- A climbing arm on a tracked vehicle is an aluminium plate 15.88 thick, pocketed from one side to a 2.5 skin. This part closes the open side and makes it stiff against twisting.
- Datum: the arm's hub axis, x toward the tip.
- The plate's outline is a radius of 100 at the hub and 55 at x 372, joined by tangents. Its rim is 7 wide along the sides, 6 round the hub's end and 5.5 round the tip; its ribs are 5.
- At the hub a 50 mm spigot and six M6 screws on a 72 circle pass through, and a 90 mm flange clamps here.
- At (372, 4) a 25 mm bush passes, and a 40 mm flange bears round it.
- Load: 1.13 kN up at the tip, 30 mm beside the box's middle, so 34 Nm of twist.
- Turning wheels leave 4.5 mm in front of the open face near the hub and 2.5 mm at the tip.
- Wet, dirty surroundings. Ten a year.

An open, pocketed plate twists easily, and a closed one hardly does. So the lid has to carry shear all along the rim, which calls for a bond and not just screws.

Near the tip the box measures about 111 x 15.4 mm between the middles of its walls. The twist gives 34,000 / (2 x 111 x 15.4) = 10 N per mm of edge. That is 1.4 MPa in epoxy on a 7 mm rim, at most 1.9 MPa where the rim narrows to 5.5 round the tip, and under 7 MPa in a 1.52 mm sheet. I use 6061-T6, like the plate's aluminium, so both grow alike with warmth.

The sheet is laser-cut to the plate's own outline. Eight 3.4 mm holes along the rim take M3 screws that keep the edge from peeling. With low heads, lid and screw take about 3.2 of the 4.5 mm near the hub, and no screw lies under the tip wheel.

The holes for hub and bush are 0.5 mm larger than what passes, so the lid locates nothing. Both flanges clamp its ends.

The model, in build123d:

```python
"""Flipper lid. Bonded to rim and ribs with epoxy; screws keep its edge from peeling, and hub and tip axle clamp its ends."""

import math
from build123d import *

CLEARANCE = {3: 3.4, 4: 4.5, 5: 5.5, 6: 6.6, 8: 9.0, 10: 11.0}
FLIPPER_LONG = 372
FLIPPER_ROOT_R = 100
TIP_D = 110
FLIPPER_LID_T = 1.52
FLIPPER_RIM = 7
FLIPPER_LID_SCREWS = (15, 110, 205, 295)
TIP_THROW = 4
TIP_BUSH_D = 25
FLIPPER_HUB_BOLTS = 72
HIGH = (Align.CENTER, Align.CENTER, Align.MAX)


def polar(radius, angle):
    return radius * math.cos(math.radians(angle)), radius * math.sin(math.radians(angle))


def circle_of(diameter, count, start=0):
    return [polar(diameter / 2, start + k * 360 / count) for k in range(count)]


def on_top(spots, z):
    return [Pos(x, y, z) for x, y in spots]


def lever(a, radius_a, b, radius_b):
    """Two circles and the tangents between them."""
    way = math.degrees(math.atan2(b[1] - a[1], b[0] - a[0]))
    side = math.degrees(math.acos((radius_a - radius_b) / math.dist(a, b)))
    near, far = (lambda turn: Vector(a) + polar(radius_a, way + turn)), (lambda turn: Vector(b) + polar(radius_b, way + turn))
    return Face(Wire([Edge.make_three_point_arc(near(side), near(180), near(-side)), Edge.make_line(near(-side), far(-side)),
                      Edge.make_three_point_arc(far(-side), far(0), far(side)), Edge.make_line(far(side), near(side))]))


def drill(d, places, depth):
    """Holes that run in from each place, against its z."""
    with Locations(*places):
        Cylinder(d / 2, depth, align=HIGH, mode=Mode.SUBTRACT)


def plate(face, thickness, z=0):
    extrude(Pos(0, 0, z) * face, amount=thickness, dir=(0, 0, 1))


def flipper_edge(x):
    """Half of the flipper's width, this far from its root."""
    return FLIPPER_ROOT_R + (TIP_D / 2 - FLIPPER_ROOT_R) * x / FLIPPER_LONG


FLIPPER_LID_SPOTS = [(x, k * (flipper_edge(x) - FLIPPER_RIM / 2)) for x in FLIPPER_LID_SCREWS for k in (-1, 1)]
TIP_HOLE = (FLIPPER_LONG, TIP_THROW)

with BuildPart() as lid:
    plate(lever((0, 0), FLIPPER_ROOT_R, (FLIPPER_LONG, 0), TIP_D / 2), FLIPPER_LID_T)
    for d, spots in ((50.5, [(0, 0)]), (TIP_BUSH_D + 0.5, [TIP_HOLE]), (CLEARANCE[6], circle_of(FLIPPER_HUB_BOLTS, 6)), (CLEARANCE[3], FLIPPER_LID_SPOTS)):
        drill(d, on_top(spots, FLIPPER_LID_T), FLIPPER_LID_T)

result = lid.part
```
